Design the soft outer of a guide roller that rolls along pool walls at the corner of a floating robot.

It sits on a finished acetal core, 18 mm long, which turns on an upright axle. From the core's mid-height as datum, its outside is 29 mm across, tapers to 28.7 at both ends, and has a ridge of 30.6 mm within 0.8 mm of the middle. The bracket's plates reach 15 mm from the axle and are 20.6 mm apart; the roller must stand well proud of them. The hull passes 18.4 mm from one axle, so nothing may reach further out.

The robot presses a roller to the wall with about 5 N and bumps it with 0.2 J. It must roll on wet tile, not skid, and leave no marks. Chlorine, salt, sun. 160,000 a year.

Rolling on wet tile takes a soft, grippy skin, and 160,000 a year rules out stretching rings on by hand. I injection mould TPU straight over the core. It flows round the ridge, which then holds it lengthwise, and the core keeps it from shrinking.

The outside is 36 mm. That stands 3 mm proud of the bracket's plates and leaves 0.4 mm to the hull at the tightest corner. It gives 3.5 mm of TPU over the rim to soften a bump. The tyre is as long as the core, 18 mm, and its outer edges are rounded by 1.5 mm so that they don't catch in grout lines.

The tread is a fine diamond: 20 grooves each way, slanted 24 degrees and 0.6 mm wide. Their floors are flat, so they are 0.45 deep at mid-height and run out to about 0.07 at their ends. They give the water film somewhere to go, and are shallow enough for soft TPU to spring out of the tool.

The part in CadQuery (millimetres):

```python
"""Tyre. Moulded over its hub; the tread is a fine diamond."""

import cadquery as cq

WHEEL_D = 36
WHEEL_H = 18
HUB_D = 29
TREAD = 20


def hub_rim():
    """From the edge to the middle, where a ridge keys the tyre on."""
    r = HUB_D / 2
    return [(r - 0.15, WHEEL_H / 2), (r, 1), (r + 0.8, 0.8)]


r, half = WHEEL_D / 2, WHEEL_H / 2
upper = [*hub_rim()[::-1], (r - 0.1, half)]
lower = [(x, -z) for x, z in upper[::-1]]
tyre = (
    cq.Workplane("XZ")
    .polyline([*upper, (r, 0), *lower])
    .close()
    .revolve(360, (0, 0, 0), (0, 1, 0))
    .edges("%CIRCLE")
    .edges(cq.selectors.RadiusNthSelector(-2))
    .fillet(1.5)
)

groove = (
    cq.Workplane("XY")
    .box(1.45, 0.6, WHEEL_H - 2, centered=(False, True, True))
    .translate((-0.45, 0, 0))
)
for slant in (24, -24):
    slanted = groove.rotate((0, 0, 0), (1, 0, 0), slant).val()
    tyre = tyre.cut(
        cq.Workplane("XY")
        .polarArray(r, slant / 8, 360, TREAD)
        .eachpoint(lambda loc: slanted.moved(loc))
    )

result = tyre
```
